- Line the well round a driven wheel of an indoor carrier, keep dirt off the gear beside it, and carry four small screw blocks' worth of side-panel load per pair of arches.
- Datum: the wheel's axle, 155 mm above the floor.
- Wheel: 310 mm diameter, 171 mm wide; it can rise 8 mm.
- The well is 177 mm deep, from its back wall to the frame's side.
- Cross walls stand 192 mm from the axle on one side and 184 mm on the other; a rail passes 210 mm above it.
- On the 192 mm side a 30 mm square tube lies in the way, its top 82 mm below the axle. On the other side the lining may reach down to 117 mm below.
- 120 a year; dry floors.

A box-shaped well would need corners welded close to the wheel. A rolled strip follows the wheel instead, and it is stiff enough to hold the screw blocks on its flanks.

The strip is 3 mm S235, 177 mm wide and about 740 mm long, laser cut flat and then rolled. Its inside radius is 167 mm, which leaves 12 mm beside the wheel. The centre of the curve lies 6 mm above the axle, so there is 18 mm over the tread at rest and 10 mm when the wheel has risen.

Below the curve both ends run straight down. The long leg stops 117 mm below the axle. The short one stops at 82 mm and stands on the square tube, which gives it a place to be welded.

Outside, the arch is 170 mm from the axle, clear of both cross walls, and its top at 176 mm passes under the rail.

The part in CadQuery (millimetres):

```python
"""Wheel arch. Its origin lies on the axle; the short leg stands on a trolley socket."""

import cadquery as cq

SKIRT_Z = 38
WHEEL_R = 155
FRAME_X = 544
FLOOR_T = 5
FLOOR_Z = SKIRT_Z + FLOOR_T
SOCKET_TUBE = (30, 2)
LINER_R = 167
LINER_T = 3
WELL_X = 367
LINER_RISE = 6  # of the liners over the axle, for its rocking

outer_r = LINER_R + LINER_T
long_leg_y = SKIRT_Z - WHEEL_R
short_leg_y = FLOOR_Z + SOCKET_TUBE[0] - WHEEL_R

arch = (
    cq.Workplane("XY")
    .moveTo(-outer_r, long_leg_y)
    .lineTo(-outer_r, LINER_RISE)
    .threePointArc((0, LINER_RISE + outer_r), (outer_r, LINER_RISE))
    .lineTo(outer_r, short_leg_y)
    .lineTo(LINER_R, short_leg_y)
    .lineTo(LINER_R, LINER_RISE)
    .threePointArc((0, LINER_RISE + LINER_R), (-LINER_R, LINER_RISE))
    .lineTo(-LINER_R, long_leg_y)
    .close()
    .extrude(FRAME_X - WELL_X)
)

result = arch
```
